Please design the floor of a panel relay. It carries the relay's 24 W, 23 of them from a power transistor, into a flat, earthed heat sink. Datum: centre of the housing's foot; mm.

- Sink: two M4 threads at y ±23.8, pan heads 8 across.
- Housing: 45 x 58 outside, 42 x 55.6 inside. U notches 9.8 wide, open to the ends, are rounded about the M4 axes; their walls are 1.5 thick. The base must locate it. A silicone bead runs inside its side walls.
- Transistor: M3 screw at (0, -8), tip 1.4 below datum. Its 20 x 25 pad, centred at (0, -3.7), needs a flat seat 2.5 above datum.
- Live posts end 2.6 or more above datum at (±14, ±22.75); keep 2.5 of resin under them.
- Epoxy fills the housing and must not shear off the base.

Room: 50 x 70, and 6 below datum. Relay under 130 g. We need 200,000 a year.

Heat, low mass and 200,000 a year point to die-cast aluminium. The underside is faced afterwards, because the sink needs a flat contact.

The plate is 2 mm thick, so the M3 tip stays 0.6 mm short of the sink. With the 2.5 mm plinth the screw gets 3.9 mm of thread. The plinth lifts only the transistor, so the posts keep 2.6 mm of resin over the plate.

A boss 2.5 mm high stands in each notch with about 0.25 mm a side. It locates the housing and takes the M4 head, so no plastic is clamped. One fixing is a 4.5 mm hole, the other a slot 6 mm long for pitch errors.

Two ribs, 34 mm long and 1.5 high, key the resin against shear. They stand 0.6 mm inside the housing's walls, which leaves room for the sealant. Outer faces have 1.5 degrees of draft; plinth, ribs and fixing holes have 3.

CAD program (build123d, mm):

```python
"""Base. z = 0 is its underside; the brief's datum, the housing's foot, is the plate's top at z = BASE_T."""

from functools import cache
from math import radians, tan
from build123d import *

WIDTH = 45
CORNER_R = 1
BASE_L, BASE_T = 62, 2
FIX_PITCH, FIX_D, FIX_SLOT = 47.6, 4.5, 6
BOSS_W, BOSS_H = 9.4, 2.5
EAR_GAP = 8
CAST_DRAFT, CORE_DRAFT = 1.5, 3
PLINTH_H = 2.5  # seat of the transistor
RIB_W, RIB_L, RIB_H, SEAL_GAP = 1.5, 34, 1.5, 0.6  # ribs that take the resin's shear, with a gap for the sealant
ROOT_R = 0.5
HOUSING_L = 58
WALL = 1.5
FET_AT = (0, -8)
FET_W = 16
FET_L = 21
FET_HOLE_IN = 6.2
FET_SCREW = 3
PAD_MARGIN = 2
ROOM_W = WIDTH - 2 * WALL
FET_MIDDLE = FET_L / 2 - FET_HOLE_IN
PAD_W, PAD_L = FET_W + 2 * PAD_MARGIN, FET_L + 2 * PAD_MARGIN


def level(z):
    return Plane.XY.offset(z)


def hanging(z):
    """A level that faces down, for what is drafted downward."""
    return Plane((0, 0, z), x_dir=(-1, 0, 0), z_dir=(0, 0, -1))


def notches(width, outward=0):
    """Two U shapes round the fixing screws, open to the ends."""
    with BuildSketch() as shapes:
        with GridLocations(0, FIX_PITCH + 2 * (width + outward), 1, 2):
            SlotCenterToCenter(2 * width, width, rotation=90)
    return shapes.sketch


@cache
def make_base(stock=0):
    """Die casting; stock is what the underside carries before it is faced."""
    with BuildPart() as base:
        with BuildSketch():
            RectangleRounded(WIDTH, BASE_L, CORNER_R)
            with GridLocations(0, BASE_L, 1, 2):
                Rectangle(EAR_GAP, BASE_L - HOUSING_L, mode=Mode.SUBTRACT)
        extrude(amount=BASE_T, taper=CAST_DRAFT)
        with BuildSketch():
            add(notches(BOSS_W))
            Rectangle(WIDTH, HOUSING_L, mode=Mode.INTERSECT)
        extrude(amount=BASE_T + BOSS_H, taper=CAST_DRAFT)
        fronts = base.edges().filter_by(Axis.X).group_by(Axis.Z)[-1]
        fillet(fronts, CORNER_R)
        with BuildSketch(level(BASE_T)):
            with GridLocations(ROOM_W - RIB_W - 2 * SEAL_GAP, 0, 2, 1):
                SlotOverall(RIB_L, RIB_W, rotation=90)
        extrude(amount=RIB_H, taper=CORE_DRAFT)
        fillet(base.edges(Select.LAST).group_by(Axis.Z)[0], ROOT_R)
        with BuildSketch(level(BASE_T)):
            with Locations((FET_AT[0], FET_AT[1] + FET_MIDDLE)):
                RectangleRounded(PAD_W, PAD_L, PAD_MARGIN)
        extrude(amount=PLINTH_H, taper=CORE_DRAFT)
        fillet(base.edges(Select.LAST).group_by(Axis.Z)[0], ROOT_R)
        flare = 2 * (BASE_T + BOSS_H) * tan(radians(CORE_DRAFT))
        with BuildSketch(hanging(BASE_T + BOSS_H)):
            with Locations((0, -FIX_PITCH / 2)):
                Circle((FIX_D + flare) / 2)
            with Locations((0, FIX_PITCH / 2)):
                SlotOverall(FIX_SLOT + flare, FIX_D + flare, rotation=90)
        extrude(amount=BASE_T + BOSS_H, taper=CORE_DRAFT, mode=Mode.SUBTRACT)
        if stock:
            extrude(base.faces().sort_by(Axis.Z)[0], stock)
        else:
            with Locations(FET_AT):
                Hole(FET_SCREW / 2)  # tapped M3
    return base.part


result = make_base()
```
